This cross-beam ties together the rear of a spreading drone. Measured from its middle (x aft, y sideways, z up), arm brackets close its ends at y ±243 with four M6 screws each at x ±28, z ±20. Side tubes 30 wide and 70 high, rising 12° to the rear, butt on its fore face at y ±228, and cables run through them into the beam. Skid sockets below take M5 screws at x ±27, y ±189 and ±215. A battery connector (y ±34, z 0) and rails (y ±172, z -5 and -30) in front and a circuit board behind (y ±34, z ±32) take M4 screws. On top, two antennas take M3 screws at x -10 and 26, y ±140, and the tail's cover takes M4 at x 18, y ±112. The tail's tray takes M4 from below at x 22, y ±120. Two live 12 mm posts pass fore and aft at y ±14. Arm cables leave aft at y ±170, and others enter below at ±160. Each arm lifts up to 450 N, 546 mm outboard of the beam's end. The beam is hosed down with fertiliser on it, and 30,000 are needed a year.

Everything bolts to this beam, so I want flat faces all round and threads wherever a neighbour needs one. An extruded 6061-T6 box gives both, and anodising protects it from fertiliser.

The sloping tubes are 71.6 mm high where they are cut, so a height of 76 mm covers their ends. The section is 70 mm deep. Threads set the walls: 4 mm is one diameter of M4, and the 5 mm floor is one of M5. Four screw ports run along the inside, so the ends only need tapping for M6.

A 52 × 26 mm window leaves at least 5 mm beside the live posts, and 70 × 27 mm windows let the arm cables out. The section is weakest at those cable windows, where a floor opening lies close by. The moment there is 450 N × 0.62 m = 279 N m. On about 22,000 mm³ that's 13 MPa, so strength doesn't govern.

The part in CadQuery (millimetres):

```python
"""Rear frame."""

import cadquery as cq

PITCH = {3: 0.5, 4: 0.7, 5: 0.8, 6: 1}  # ISO 261
FRAME_W, FRAME_H, FRAME_HALF = 70, 76, 243  # section of the front and rear frames, half their length
FRAME_WALL, FRAME_ROOF, FRAME_FLOOR = 4, 4, 5  # one diameter of thread for their screws
PORT_X, PORT_Z, PORT_BOSS = 28, 20, 11  # screw ports along the frames
SIDE_W = 30
SIDE_Y = FRAME_HALF - SIDE_W / 2
CABLE_WINDOW_Y, CABLE_WINDOW, WINDOW_R = 170, (70, 27), 5  # in the frames' outer walls
SKID_Y = 202
SOCKET_SCREW = (27, 13)
TAIL_SCREW = (18, 112)
TRAY_SCREW = (22, 120)
ANTENNA_AT = (8, 162)
POWER_SCREWS = (34, 32)
RAIL_Y = 152
RAIL_SCREWS = (-30, -5)
UP = (0, 0, 1)
DOWN = (0, 0, -1)
AFT = (1, 0, 0)
FORE = (-1, 0, 0)
BOTH = (1, -1)


def corners(x, y):
    return [(x, y), (-x, y), (-x, -y), (x, -y)]


def window(side, spots, length, width):
    """Cable ways through the fore (-1) or aft (1) wall, at (y, z) spots."""
    return (
        cq.Workplane("YZ", origin=(side * FRAME_W / 2, 0, 0))
        .pushPoints(spots)
        .rect(length, width)
        .extrude(-side * 5)
        .edges("|X")
        .fillet(WINDOW_R)
    )


def drill(spots, along, d, depth, tap):
    """Drilled holes with their points; threads stand at the major diameter."""
    r = (d - PITCH[d]) / 2
    tool = (
        cq.Workplane("XZ")
        .polyline([(0, -0.5), (d / 2, -0.5), (d / 2, tap), (r, tap), (r, depth), (0, depth + 0.6 * r)])
        .close()
        .revolve(360, (0, 0, 0), (0, 1, 0))
        .val()
    )
    return cq.Workplane("XY").newObject([tool.moved(cq.Plane(at, normal=along).location) for at in spots])


def roof(spots, d=4):
    return drill([(x, y, FRAME_H / 2) for x, y in spots], DOWN, d, 8, 6)


def floor(spots, d=4):
    return drill([(x, y, -FRAME_H / 2) for x, y in spots], UP, d, 9, 7)


def wall(side, spots):
    return drill([(side * FRAME_W / 2, y, z) for y, z in spots], FORE if side > 0 else AFT, 4, 8.5, 6.5)


def pair(x, y):
    return [(x, y), (x, -y)]


# Section
beam = cq.Workplane("XZ").rect(FRAME_W, FRAME_H).extrude(FRAME_HALF, both=True).edges("|Y").fillet(2)
cavity = (
    cq.Workplane("XZ", origin=(0, 0, (FRAME_FLOOR - FRAME_ROOF) / 2))
    .rect(FRAME_W - 2 * FRAME_WALL, FRAME_H - FRAME_FLOOR - FRAME_ROOF)
    .extrude(FRAME_HALF, both=True)
    .edges("|Y")
    .fillet(1)
)
bosses = (
    cq.Workplane("XZ")
    .pushPoints(corners(PORT_X + 0.5, PORT_Z))
    .rect(PORT_BOSS + 1, PORT_BOSS)
    .extrude(FRAME_HALF, both=True)
    .edges("|Y")
    .fillet(4)
)
ports = (
    cq.Workplane("XZ")
    .pushPoints(corners(PORT_X, PORT_Z))
    .circle((6 - PITCH[6]) / 2)
    .extrude(FRAME_HALF, both=True)
)
beam = beam.cut(cavity).union(bosses).cut(ports)

# Threads of the screw ports
for s in BOTH:
    beam = beam.cut(
        cq.Workplane("XZ", origin=(0, s * FRAME_HALF, 0))
        .pushPoints(corners(PORT_X, PORT_Z))
        .circle(6 / 2)
        .extrude(s * 22)
    )

# Cable ways
beam = beam.cut(window(-1, [(s * SIDE_Y, 0) for s in BOTH], 25, 25))
beam = beam.cut(window(1, [(s * CABLE_WINDOW_Y, 0) for s in BOTH], *CABLE_WINDOW))
for s in BOTH:
    beam = beam.cut(window(s, [(0, 0)], 52, 26))
beam = beam.cut(
    cq.Workplane("XY", origin=(0, 0, -FRAME_H / 2))
    .pushPoints([(-12, s * 160) for s in BOTH])
    .rect(30, 40)
    .extrude(FRAME_FLOOR + 0.5)
    .edges("|Z")
    .fillet(WINDOW_R)
)

# The tapped holes in the frame's walls, by what they hold
taps = {
    "socket": floor([(x, s * SKID_Y + y) for s in BOTH for x, y in corners(*SOCKET_SCREW)], 5),
    "rail": wall(-1, [(s * (RAIL_Y + 20), z) for s in BOTH for z in RAIL_SCREWS]),
    "connector": wall(-1, [(34, 0), (-34, 0)]),
    "board": wall(1, corners(*POWER_SCREWS)),
    "antenna": roof([(ANTENNA_AT[0] + 18 * t, s * (ANTENNA_AT[1] - 22)) for s in BOTH for t in BOTH], 3),
    "cover": roof(pair(*TAIL_SCREW)),
    "tray": floor(pair(*TRAY_SCREW)),
}
for holes in taps.values():
    beam = beam.cut(holes)

result = beam
```
